This part closes the drive end of a vacuum pump's iron casing, carries the shaft's outer bearing and keeps its oil out of the vacuum. Sizes in mm, from the bore's axis and the casing's end.
- Bore 170. The 129.9 rotor, 20 above the axis, must clear the bore's top by 0.05, set without shims.
- The rotor's end runs 0.07 from the part. Its shaft is 42 thick up to the bearing.
- Bearing 35 x 62 x 14, from 44 out; its outer ring slides.
- A retainer seats 68 out; its 62 spigot ends at 60. Its four M6 screws stand on a 76 circle round the shaft, at 45° to the level.
- The casing's 3.5 oil holes, 100 up and 9 either side, feed and vent the bearing.
- The casing has six M8 threads, evenly spaced on a 212 circle round the bore, two of them level with its axis.
- Loads: 1 bar; belt pull 2 x 69 N m / 0.14 m = 1 kN, 50 beyond the bearing.
- Room: 120 below, 130 elsewhere; beyond 66 out, 49 round the shaft.
- Oil at 75 °C; 1,000 a year.

The cover must stay flat, because the rotor runs 0.07 mm from it. Sand-cast grey iron gives plate, ribs and hub in one piece and grows with the iron casing.

- **Plate:** an 8 mm web inside a 20 mm rim. Held at 84 mm radius, with a plate stiffness of 5.0 x 10⁶ N mm, it bows 0.1 x 84⁴ / (64 x 5.0 x 10⁶) = 0.016 mm under 1 bar. Five ribs brace the hub against the belts.
- **Seals:** an O-ring surrounds the bore. A 42 x 55 x 8 lip seal sits against a shoulder on its vacuum side, so air pressure holds it in place.
- **Bearing seat:** 62 mm, with 1 mm free behind the ring so that it can slide.
- **Oil:** two plugged drillings slope 19° from the rim to the room between seal and bearing.
- **Setting:** M8 bolts in 9 mm holes let the cover shift 0.5 mm each way. Two 8 mm dowels then fix it.

The running face is ground.

The part in build123d (millimetres):

```python
"""High cover. The origin lies on the bore's axis at the casing's end; y runs up in the machine and z outward, so UP here means outward."""

from math import cos, hypot, radians, sin, sqrt, tan
from build123d import *

OFFSET = 20
DRAFT, CAST_STOCK, SPOT_FACE = 1.5, 3, 2
RIM_R = 103
EAR_R = 13.5
COVER_PCD = 212
COVER_BOLTS = 6
DOWEL_ANGLE = 16
DOWEL_D = 8
BROW_R = COVER_PCD / 2 + EAR_R
OILWAY_D = 4
OILWAY_Z = 100
HUB_WAY_XS = (-9, 9)
LAND_D = 42
SHAFT_D = 35
HIGH_BEARING = (SHAFT_D, 43.6, 62, 14, 8)
BEARING_FLOAT = 1
INNER_SEAL = (LAND_D, 55, 8)
COVER_T, COVER_WEB, COVER_POCKET_R, RIB_T, RIB_END_H, BOLT_SEAT_D, BOLT_SEAT_H = 20, 8, 84, 9, 16, 20, 21
RIB_ANGLES = (30, 150, 210, 270, 330)
OIL_BOSS_W = 25
OIL_BOSS_H = 25
OIL_BOSS_AT = 13
OIL_PLUG_D = 8
OIL_PLUG_PITCH = 1
OIL_PLUG_THREAD_L = 11
OIL_BOSS_BORE = OIL_PLUG_D - OIL_PLUG_PITCH
HIGH_OILWAY = (HUB_WAY_XS, 19, 80)
HIGH_HUB_D, HIGH_HUB_H, HIGH_RIB_H, INNER_SEAL_AT, OIL_ROOM_D, BEARING_AT = 90, 68, 40, 24, 57, 44
RETAINER_PCD = 76
RETAINER_THREAD_L = 14
COVER_RING = (178, 3)
OIL_RING = (5, 2)
PITCH = {4: 0.7, 6: 1, 8: 1.25}
CLEAR = {4: 4.5, 6: 6.6, 8: 9, 10: 11}
UP = (0, 0, 1)
DOWN = (0, 0, -1)
RIGHT = (1, 0, 0)


def polar(r, angle, centre=(0, 0)):
    return centre[0] + r * cos(radians(angle)), centre[1] + r * sin(radians(angle))


def circle_of(d, count, start=0, centre=(0, 0)):
    return [polar(d / 2, start + 360 * k / count, centre) for k in range(count)]


def facing(at, way):
    """A plane at a point, with its z along way; on planes square to the running face its y points outward."""
    return Plane(at, x_dir=RIGHT if abs(Vector(way).Z) == 1 else Vector(UP).cross(Vector(way)), z_dir=way)


def outline(points, plane=Plane.XY):
    """A sketch through corners (u, v) or (u, v, radius)."""
    corners = [p[:2] for p in points]
    if sum(a[0] * b[1] - a[1] * b[0] for a, b in zip(corners, corners[1:] + corners[:1])) < 0:
        corners.reverse()
    with BuildSketch(plane) as sketch:
        Polygon(*corners, align=None)
        for u, v, radius in (p for p in points if len(p) == 3):
            fillet(sketch.vertices().sort_by_distance((u, v, 0))[0], radius)
    return sketch.sketch


def turned(points, at=(0, 0, 0), way=UP, mode=Mode.ADD):
    """Revolves corners (r, z) about way through at."""
    frame = facing(at, way)
    revolve(outline(points, Plane(at, x_dir=frame.x_dir, z_dir=-frame.y_dir)), Axis(at, way), mode=mode)


def bored(points, at, way):
    """A round hole through corners (r, z), at one place or at each of a list."""
    with BuildPart() as tool:
        turned(points)
    with Locations([facing(place, way) for place in (at if isinstance(at, list) else [at])]):
        add(tool.part, mode=Mode.SUBTRACT)


def drill(at, way, d, depth, point=False):
    bored([(0, 0), (d / 2, 0), (d / 2, depth), (0, depth + 0.3 * d * point)], at, way)


def tap(at, way, d, depth, pitch=None):
    """A blind thread; its core hole runs three pitches further."""
    pitch = pitch or PITCH[d]
    core, end = (d - pitch) / 2, depth + 3 * pitch
    bored([(0, 0), (d / 2, 0), (d / 2, depth), (core, depth), (core, end), (0, end + 0.6 * core)], at, way)


def blend(part, shape, radius, where=lambda middle: True):
    """Adds a shape to a casting, with a fillet where the two meet."""
    add(shape)
    fillet([e for e in part.edges(Select.NEW) if where(e.center())], radius)


def groove_sizes(ring):
    """Inner radius, outer radius and depth of a face groove that squeezes its O-ring by a quarter."""
    middle, half = (ring[0] + ring[1]) / 2, ring[1] * 2 / 3 + 0.075
    return middle - half, middle + half, 0.75 * ring[1]


def ring_groove(ring, at=(0, 0, 0), way=UP):
    inner, outer, depth = groove_sizes(ring)
    turned([(inner, 0), (outer, 0), (outer, depth), (inner, depth)], at, way, Mode.SUBTRACT)


COVER_HOLES = circle_of(COVER_PCD, COVER_BOLTS)
DOWELS = circle_of(COVER_PCD, 2, -DOWEL_ANGLE)
RETAINER_HOLES = circle_of(RETAINER_PCD, 4, 45)


def cover_outline(plane=Plane.XY, grow=0):
    """The rim, seen from outside: a brow over the upper bolts, an ear for each lower one, and at each side a lug for a bolt and a dowel."""
    with BuildSketch(plane) as sketch:
        Circle(RIM_R + grow)
        with Locations(COVER_HOLES[4:]):
            Circle(EAR_R + grow)
        for start, end in ((60, 120), (180 - DOWEL_ANGLE, 180), (360 - DOWEL_ANGLE, 360)):
            SlotArc(Edge.make_circle(COVER_PCD / 2, start_angle=start, end_angle=end), 2 * (EAR_R + grow))
        fillet([v for v in sketch.vertices() if abs(hypot(v.X, v.Y) - RIM_R - grow) < 0.01], 12 - grow)
    return sketch.sketch


def both_sides(half):
    return half + [(-p[0], *p[1:]) for p in reversed(half) if p[0]]


def rib(angle, width, crest, *ends):
    """A drafted rib at an angle about the hub, between two ends (radius, height)."""
    lean = tan(radians(2))
    with BuildPart() as part:
        loft([outline(both_sides([(width / 2, 1), (width / 2 - (top - 1) * lean, top, crest)]), facing((*polar(r, angle, (0, OFFSET)), 0), (*polar(1, angle), 0)))
              for r, top in ends], ruled=True)
    return part.part


def cover_casting(hub_d, hub_h, rib_h, oil_xs, oil_slope):
    """A dished plate with a rim, a hub on the rotors' axis, ribs, and a boss for the oil ways; with stock on the hub and the bolts' seats."""
    end, root, brow = hub_h + CAST_STOCK, hub_d / 2 - 4, BROW_R - OFFSET + 3
    seat, raw, boss_root = BOLT_SEAT_D / 2, BOLT_SEAT_H + SPOT_FACE, root - oil_xs[-1] / 2
    with BuildPart() as ribs:
        add(rib(90, OIL_BOSS_W + 2 * oil_xs[-1], OIL_BOSS_W / 2 - 2.5, (boss_root, OIL_BOSS_H + (brow - boss_root) * tan(radians(oil_slope))), (brow, OIL_BOSS_H)))
        for angle in RIB_ANGLES:
            reach = sqrt((COVER_POCKET_R + 4) ** 2 - (OFFSET * cos(radians(angle))) ** 2) - OFFSET * sin(radians(angle))
            add(rib(angle, RIB_T + rib_h * tan(radians(2)), 3, (root, rib_h), (reach, RIB_END_H)))
    with BuildPart() as plate:
        turned([(0, 0), (BROW_R + 10, 0), (BROW_R + 10, COVER_T), (COVER_POCKET_R, COVER_T, 2), (COVER_POCKET_R - 1.5, COVER_WEB, 4), (0, COVER_WEB)])
    with BuildPart() as bolt_seat:
        turned([(0, COVER_T - 1), (seat + 0.8, COVER_T - 1), (seat + 0.8, COVER_T), (seat - 0.3, COVER_T, 2), (seat - 2.5, raw), (0, raw)])
    with BuildPart() as cover:
        turned([(0, 1), (hub_d / 2 + (end - 1) * tan(radians(DRAFT)), 1), (hub_d / 2, end), (0, end)], (0, OFFSET, 0))
        blend(cover, ribs.part, 3, lambda middle: middle.Z > 1.1)
        blend(cover, plate.part, 2.5, lambda middle: middle.Y < BROW_R)
        extrude(cover_outline(), end, taper=DRAFT, mode=Mode.INTERSECT)
        fillet([e for e in cover.edges() if all(v.Z > 1 and hypot(v.X, v.Y) > RIM_R - 2 for v in e.vertices())], 2)
        with Locations(COVER_HOLES):
            add(bolt_seat.part)
    return cover.part


def oil_mouth(x):
    return Vector(x, sqrt(BROW_R**2 - x**2), OIL_BOSS_AT)


def oil_way(slope):
    """The way that a cover's oil runs from the brow to the hub."""
    return Vector(0, *polar(1, 180 - slope))


def oil_crossing(slope):
    return OIL_BOSS_AT + (BROW_R - OILWAY_Z) * tan(radians(slope))


def plug_depth(slope):
    """From the oil way's mouth to its plug, which lies where the wall is whole all round."""
    return 1 + round(OIL_PLUG_D * tan(radians(slope)))


def cover_holes(oil_xs, oil_slope, oil_length):
    ring_groove(COVER_RING)
    drill([(x, y, BOLT_SEAT_H) for x, y in COVER_HOLES], UP, BOLT_SEAT_D, SPOT_FACE)
    drill([(x, y, 0) for x, y in COVER_HOLES], UP, CLEAR[8], BOLT_SEAT_H)
    drill([(x, y, 0) for x, y in DOWELS], UP, DOWEL_D, COVER_T)
    # Oil comes from the casing through an O-ring, and meets a plugged drilling in the boss
    for x in oil_xs:
        drill((x, OILWAY_Z, 0), UP, OIL_RING[0] + 2 * OIL_RING[1], groove_sizes(OIL_RING)[2])
        drill((x, OILWAY_Z, 0), UP, OILWAY_D - 0.5, oil_crossing(oil_slope))
        drill(oil_mouth(x), oil_way(oil_slope), OIL_BOSS_BORE, oil_length, point=True)
        drill(oil_mouth(x) - oil_way(oil_slope) * 4, oil_way(oil_slope), OIL_PLUG_D, 4 + plug_depth(oil_slope) + OIL_PLUG_THREAD_L)


def high_cover_casting():
    return cover_casting(HIGH_HUB_D, HIGH_HUB_H, HIGH_RIB_H, *HIGH_OILWAY[:2])


# Its hub holds the vacuum seal against a shoulder; beyond it the drive bearing stands in oil from the casing's holes, which one way feeds and the other vents
bore, seal, room, seat = LAND_D / 2 + 0.25, INNER_SEAL[1] / 2, OIL_ROOM_D / 2, HIGH_BEARING[2] / 2
seal_end, shoulder = INNER_SEAL_AT + INNER_SEAL[2], BEARING_AT - BEARING_FLOAT
with BuildPart() as cover:
    add(high_cover_casting())
    split(bisect_by=Plane.XY.offset(HIGH_HUB_H), keep=Keep.BOTTOM)
    cover_holes(*HIGH_OILWAY)
    turned([(0, 0), (bore, 0), (bore, INNER_SEAL_AT), (seal, INNER_SEAL_AT), (seal, seal_end), (room, seal_end + 2), (room, shoulder), (seat, shoulder),
            (seat, HIGH_HUB_H - 2), (seat + 0.7, HIGH_HUB_H), (0, HIGH_HUB_H)], (0, OFFSET, 0), mode=Mode.SUBTRACT)
    tap([(x, y + OFFSET, HIGH_HUB_H) for x, y in RETAINER_HOLES], DOWN, 6, RETAINER_THREAD_L)

result = cover.part
```
